Four of these a year join the servo horns of a dancing robot to its feet. Measured from the hip axis with the leg hanging, the horn is a flat 24 mm disc with M2 screws 8.5 mm above and below the axis, and a centre screw whose 4.9 mm head stands 2.2 mm proud. The foot plate bolts on with M3 at 42 and 57 mm below the axis. Its rim is an arc of 60 mm radius about a point 38 mm toward the toe and 27 mm down, and only that rim may touch the floor in walking. The foot takes 3.1 N upward and 1.5 N sideways, 87 mm below the axis. When the legs fold up by 122°, the robot must sit on their hip ends, with parts that hang 14 mm below the axis kept off the floor.

Sideways stiffness decides this piece. In 6061-T6, a strip 25.4 mm wide and 1.5 mm thick gives way by 1.5 × 87³ / (3 × 69,000 × 7.1) ≈ 0.7 mm at the floor. Stress at the lower horn screw is only about 14 MPa.

The strip runs from 21 mm above the axis to 73 mm below it. Folded up, its upper corner reaches about 21 mm below the axis, so parts that hang 14 mm below it clear the floor by 7 mm. The lower end stays at least 2 mm inside the foot's rim, so the strip never walks on its own edge.

A 6 mm bore takes the head of the centre screw, which lets the strip lie flat on the horn. The other holes are 2.2 mm for M2 and 3.4 mm for M3. All cuts go straight through, so the same flat piece serves all four legs, turned over on two of them. It is laser-cut, and tumbling takes off the sharp edges that hands would meet.

The part in CadQuery (millimetres):

```python
"""Leg strip. One inch aluminium strip; its lower end follows the rim, so that the robot walks on the plate alone."""

import cadquery as cq

SIDES = (1, -1)
DISC_R = 60
HORN_HOLE_R = 8.5
RIM_CENTRE = (38, -27)
STRIP_W, STRIP_T, STRIP_TOP, STRIP_BOTTOM, STRIP_CORNER, STRIP_INSET, STRIP_BORE = 25.4, 1.5, 21, -73, 1.5, 2, 6
M2_HOLE = 2.2
STRIP_SCREWS = [(0, s * HORN_HOLE_R) for s in SIDES]
LEG_BOLTS = [(0, -42), (0, -57)]
M3_HOLE = 3.4

rim = cq.Workplane("XY").center(*RIM_CENTRE).circle(DISC_R - STRIP_INSET).extrude(STRIP_T)
upper = (
    cq.Workplane("XY", origin=(0, RIM_CENTRE[1], 0))
    .box(STRIP_W, STRIP_TOP - RIM_CENTRE[1], STRIP_T, centered=(True, False, False))
)

strip = (
    cq.Workplane("XY", origin=(0, STRIP_BOTTOM, 0))
    .box(STRIP_W, RIM_CENTRE[1] - STRIP_BOTTOM, STRIP_T, centered=(True, False, False))
    .intersect(rim)
    .union(upper)
    .edges("|Z")
    .fillet(STRIP_CORNER)
)

strip = (
    strip.faces(">Z")
    .workplane(origin=(0, 0, 0))
    .hole(STRIP_BORE)
    .pushPoints(STRIP_SCREWS)
    .hole(M2_HOLE)
    .faces(">Z")
    .workplane(origin=(0, 0, 0))
    .pushPoints(LEG_BOLTS)
    .hole(M3_HOLE)
)

result = strip
```
